Design the narrow wall of a box column, of which each portal has four (48 a year). Two columns carry a cross-beam and travel along floor tracks.

The column's two wide walls are 10 mm steel plates, 650 mm deep along the tracks, with 240 mm between their inner faces. Foot plate and cap are 2265 mm apart. Two cross plates inside the column, 630 mm deep, are welded to the narrow walls.

The worst load comes when the portal hits its buffers: the beam, with its carriage near one end, then pushes along the tracks with 6.7 kN, 2055 mm above the foot. One of the four walls also carries a 9 kg torch cleaner on a welded shelf. The hall is damp and unheated.

In a push along the tracks, the narrow walls are the flanges of the box. The moment is 6.7 × 2.055 = 13.8 kN·m. With 10 mm walls the section has I = 9.5 × 10⁸ mm⁴, so the stress is 13.8 × 10⁶ × 325 / 9.5 × 10⁸ = 5 MPa. Strength doesn't decide the thickness. I take the same 10 mm S355 plate as the wide walls, so that the corner welds join equal thicknesses.

The plate is 240 × 2265 mm and stands between the wide walls, flush with their edges. That leaves exactly 630 mm between the two narrow walls for the cross plates.

It has no holes or bends, so a laser-cut rectangle does, and all four are alike. The shelf is simply welded to the one that needs it. Paint follows once the column is welded.

The part in CadQuery (millimetres):

```python
"""Column face."""

import cadquery as cq

GROUND = 0.5  # what is ground off the seats of guides and arms, on a weldment after it is stress-relieved and straightened

SOLE_T = 20
BED_T = 20
SEAT_T = 40 - GROUND
BED_TOP = SOLE_T + BED_T
SEAT_TOP = BED_TOP + SEAT_T
TRACK_RAIL_TOP = 60
PAD_T = 21
PAD_Z = SEAT_TOP + TRACK_RAIL_TOP
KEEL_Z = PAD_Z + PAD_T - GROUND
KEEL_T = 20
FLANGE_T = 25
MEMBER_H = 370
PLATE = 10
MEMBER_Z = KEEL_Z + KEEL_T
MEMBER_TOP = MEMBER_Z + MEMBER_H
SADDLE_T = 20
SADDLE_TOP = MEMBER_TOP + SADDLE_T
COLUMN_W = 260
COLUMN_TOP = 2870
COLUMN_Z = SADDLE_TOP + FLANGE_T
COLUMN_H = COLUMN_TOP - PLATE - COLUMN_Z

result = cq.Workplane("XY").box(COLUMN_W - 2 * PLATE, COLUMN_H, PLATE, centered=(True, False, False))
```
